Design the propeller that turns clockwise, seen from above, on a toy quadcopter.

- Two per craft, 400,000 a year.
- Lift: 0.037 N in hover at about 45,500 rpm and 0.15 mN m; top speed 55,000 rpm.
- Shaft: 0.8 mm diameter, standing 4 mm above the motor's top face (the datum).
- Round the shaft, the housing rises 1 mm above the datum, with a 4.4 mm hole. Under the blade tips, the craft's roof rises to 2.3 mm above the datum.
- The neighbouring rotors' axes are 31.8 mm away, with propellers of the same diameter at the same height.
- Nothing may stand more than 8 mm above the datum.
- Users push it on and pull it off by hand, and must not confuse it with the anticlockwise one. The two arms that take it bear a raised 1 mm dot.
- It hits walls and furniture indoors.
- The moulds fill blades no thinner than about 0.8 mm along their thickest line.

Axes 31.8 mm apart allow a 30 mm disc with 1.8 mm between tips. PP is light and bends in a crash where a stiffer plastic might snap, and it moulds well at this volume.

- Two blades, 4.5 mm at their widest (4.2 mm seen from above), with 19 mm pitch; the angle is capped at 28° near the hub. Measured upright, they are 0.91 mm thick along the crest from the hub to 6.5 mm from the axis, and 0.85 mm from 8.5 to 12 mm; they thin out only near the tip, since the mould allows no less. That costs some lift. Square to the slanting blade, this leaves 0.80 to 0.83 mm. An upright 0.8 mm would leave only 0.8 x cos 25° = 0.73 mm at 6.5 mm from the axis, 0.07 mm less than the mould fills.
- At 55,000 rpm the tip runs at 86 m/s. An even blade would see 0.5 x 900 x 86² = 3.3 MPa; the narrower root sees under 7 MPa, far below PP's yield.
- The hub is 2.6 mm across and starts 0.3 mm above the motor. Its blind bore grips the shaft with three flats on a 0.71 mm circle, which give more easily than a full tight bore.
- A raised 1 mm dot on each blade marks the hand.

The model, in CadQuery:

```python
"""Propeller CW."""

import math
import cadquery as cq

CAP_LIP = 5.5  # the motor's top face; this, MOTOR_Z and HUB_TOP are heights above the flight board's underside
DOT_D = 1
DOT_HIGH = 0.2
PROP_R, PROP_PITCH, ROOT_ANGLE = 15, 19, 28
HUB_D, HUB_LONG, HUB_TOP = 2.6, 5, 10.8
BORE_D, BORE_GRIP, BORE_LEAD = 0.86, 0.71, 0.35  # three flats in the bore are crushed by the shaft
BLADE_DOWN, BLADE_EDGE, CAMBER, CREST = 1.35, 0.3, 0.08, 0.42  # blade's plane under the hub's top; land of its edges; camber and its place, in chords
BLADE = [(0.6, 1.6, 0.91), (2.5, 2.8, 0.91), (4.5, 3.7, 0.91), (6.5, 4.05, 0.91), (8.5, 4.2, 0.85), (10.5, 4.05, 0.85), (12, 3.6, 0.85),
         (13.3, 2.8, 0.74), (14.2, 1.95, 0.58), (14.75, 1.15, 0.45), (PROP_R, 0.4, 0.36)]  # radius, chord seen from above, upright thickness at the crest; as far as 12 it leaves the 0.8 that PP fills, square to the blade
MOTOR_LONG = 12
SHAFT_OUT = 4
MOTOR_Z = CAP_LIP - MOTOR_LONG  # the motor's underside


def tan(degrees):
    return math.tan(math.radians(degrees))


def dot():
    """Raised dot; origin in its top."""
    high = 2.5 * DOT_HIGH
    return cq.Workplane(obj=cq.Solid.makeCone(DOT_D / 2 + 1.5 * DOT_HIGH, DOT_D / 2 - DOT_HIGH, high, pnt=cq.Vector(0, 0, -high)))


def blade_slope(radius):
    """Rise of a clockwise blade's chord toward its leading edge."""
    return min(PROP_PITCH / (2 * math.pi * radius), tan(ROOT_ANGLE))


def camber_line(radius, chord):
    """Leading edge, crest and trailing edge of a clockwise blade, as (y, z)."""
    lead, trail = [cq.Vector(y, -BLADE_DOWN - y * blade_slope(radius)) for y in (-chord / 2, chord / 2)]
    return lead, lead + (trail - lead) * CREST + cq.Vector(0, CAMBER * chord), trail


def blade_section(radius, chord, thick):
    lead, crest, trail = camber_line(radius, chord)
    land, skin = cq.Vector(0, BLADE_EDGE / 2), cq.Vector(0, thick / 2)
    return (
        cq.Workplane("YZ", origin=(radius, 0, 0))
        .moveTo(lead.x, lead.y + BLADE_EDGE / 2)
        .lineTo(lead.x, lead.y - BLADE_EDGE / 2)
        .spline([lead - land, crest - skin, trail - land])
        .lineTo(trail.x, trail.y + BLADE_EDGE / 2)
        .spline([trail + land, crest + skin, lead + land])
        .wire()
        .val()
    )


def clockwise_propeller():
    """Origin at the top of the hub."""
    blade = cq.Workplane(obj=cq.Solid.makeLoft([blade_section(*section) for section in BLADE]))
    r, rounding = HUB_D / 2, 0.55
    hub = (
        cq.Workplane("XZ")
        .lineTo(r - rounding, 0)
        .tangentArcPoint((r, -rounding), relative=False)
        .lineTo(r, -2.4)
        .lineTo(r - 0.2, -HUB_LONG)
        .lineTo(0.3 + BORE_LEAD, -HUB_LONG)
        .lineTo(0.3, BORE_LEAD - HUB_LONG)
        .lineTo(0, BORE_LEAD - HUB_LONG)
        .close()
        .revolve(360, (0, 0), (0, 1))
    )
    shaft = cq.Workplane("XY", origin=(0, 0, shaft_end()))
    half_side = BORE_GRIP / 2 * tan(60)
    flats = (
        shaft.polyline([(BORE_GRIP, 0), (-BORE_GRIP / 2, half_side), (-BORE_GRIP / 2, -half_side)])
        .close()
        .extrude(-HUB_LONG)
    )
    bore = cq.Workplane("XY", origin=(0, 0, shaft_end())).circle(BORE_D / 2).extrude(-HUB_LONG).intersect(flats)
    return hub.union(blade).union(blade.rotate((0, 0, 0), (0, 0, 1), 180)).cut(bore)


def shaft_end():
    return MOTOR_Z + MOTOR_LONG + SHAFT_OUT - HUB_TOP


def make_propeller_cw():
    radius, chord, thick = BLADE[1]
    crest = camber_line(radius, chord)[1]
    mark = (
        dot()
        .translate((0, 0, DOT_HIGH))
        .rotate((0, 0, 0), (1, 0, 0), -ROOT_ANGLE)
        .translate((radius, crest.x, crest.y + thick / 2))
    )
    return clockwise_propeller().union(mark).union(mark.rotate((0, 0, 0), (0, 0, 1), 180))


result = make_propeller_cw()
```
